When a Schuko plug enters its well, two earth strips in grooves on its sides, 32 mm apart, must be touched with at least 5 N each when the plug is centred. A plug 1 mm off centre must do no damage. Depths are from the well's front. The well is 38.5 mm across and 17.5 mm deep. Behind its floor the contact rests on a ring at 20.5 mm and is fixed at the well's centre by a 1.6 mm rivet to a 5 mm earth rail. At 19.1 mm deep, two windows open through the floor, 7 mm wide and from 13.9 to 22.1 mm off centre. They taper by 3° a side and run on as slots up the well's wall to 2 mm deep. The slots pass right through this wall, which is 1.2 mm thick, and the arms have free room outside it. A plug must never catch on the contact's ends. Yearly need: 160,000.

Both sides are one spring: a strip of phosphor bronze in spring temper, 0.76 mm thick, stamped and nickel plated. The rivet holds it through a 1.7 mm hole in the middle.

Each arm runs out behind the floor, curls forward through its window and leans inward. The arms come closest at 8.5 mm deep, where they are 29 mm apart, so a plug spreads each by 1.5 mm. The long path through the curl keeps the spring soft: an estimated 11 N at 235 MPa, rising to 390 MPa with the plug 1 mm off centre, while the other arm keeps about 4 N. This is to be tested.

Beyond the contact point the arms turn outward again and end 2.7 mm deep inside the wall's slots. A plug therefore always meets a ramp. The strip is 6 mm wide at the base and narrows to 3.5 mm fingers that enter the plug's grooves, with rounded tips. Bends of 2.8 mm inside radius are gentle for this thickness.

The model, in CadQuery:

```python
"""Earth clip. Two arms that curl up through the well's floor, and narrow to fingers for the plug's grooves.

The clip's back lies at z = 0, which is 21.26 mm deep from the well's front; z points toward that front.
"""

import math

import cadquery as cq

WALL = 1.6
WELL_D = 38.5
WELL_DEPTH = 17.5
CUP_BACK = WELL_DEPTH + WALL
SEAT_H = 1.4
CLIP_T, CLIP_W, CLIP_BEND, FINGER_W, FINGER_TAPER, FINGER_TIP = 0.76, 6, 2.8, 3.5, 2.5, 1.5
CLIP_RUNS = [(16.3, 122), (6.9, -82), (4.7, 0)]  # CEE 7/3 earth contacts, 29 apart; their tips end in the well's wall
RIVET_HOLE = 1.7
CLIP_Z = CUP_BACK + SEAT_H
EARTH_Z = CLIP_Z + CLIP_T


def draw_side(outline, points):
    """Draw one side of the strip: straights and bends by turns."""
    for i, point in enumerate(points):
        outline = outline.tangentArcPoint(point, relative=False) if i % 2 else outline.lineTo(*point)
    return outline


def bent_strip(runs, thickness, radius):
    """Side view of one arm of a strip that is bent at one inside radius."""
    x, z, heading = 0, thickness / 2, 0
    lower, upper = [], []

    def add_points():
        dx, dz = -math.sin(heading) * thickness / 2, math.cos(heading) * thickness / 2
        lower.append((x - dx, z - dz))
        upper.append((x + dx, z + dz))

    add_points()
    for length, turn in runs:
        x += length * math.cos(heading)
        z += length * math.sin(heading)
        add_points()
        if turn:
            bend = math.copysign(radius + thickness / 2, turn)
            end = heading + math.radians(turn)
            x += bend * (math.sin(end) - math.sin(heading))
            z += bend * (math.cos(heading) - math.cos(end))
            heading = end
            add_points()

    outline = draw_side(cq.Workplane("XZ").moveTo(*lower[0]), lower[1:])
    outline = outline.lineTo(*upper[-1])
    return draw_side(outline, upper[-2::-1]).close()


curl = CLIP_T + CLIP_BEND
clip = bent_strip(CLIP_RUNS, CLIP_T, CLIP_BEND).extrude(CLIP_W / 2, both=True).mirror("YZ", union=True)

beside_fingers = (
    cq.Workplane("YZ")
    .polyline([(CLIP_W / 2, curl), (CLIP_W / 2, EARTH_Z), (FINGER_W / 2, EARTH_Z), (FINGER_W / 2, curl + FINGER_TAPER)])
    .close()
    .extrude(WELL_D, both=True)
    .mirror("XZ", union=True)
)
clip = clip.cut(beside_fingers)

tips = clip.edges("%LINE").filter(lambda edge: abs(edge.Length() - CLIP_T) < 0.01)
clip = tips.edges(">Z").fillet(FINGER_TIP)
clip = clip.faces("<Z").workplane(origin=(0, 0, 0)).hole(RIVET_HOLE)

result = clip
```
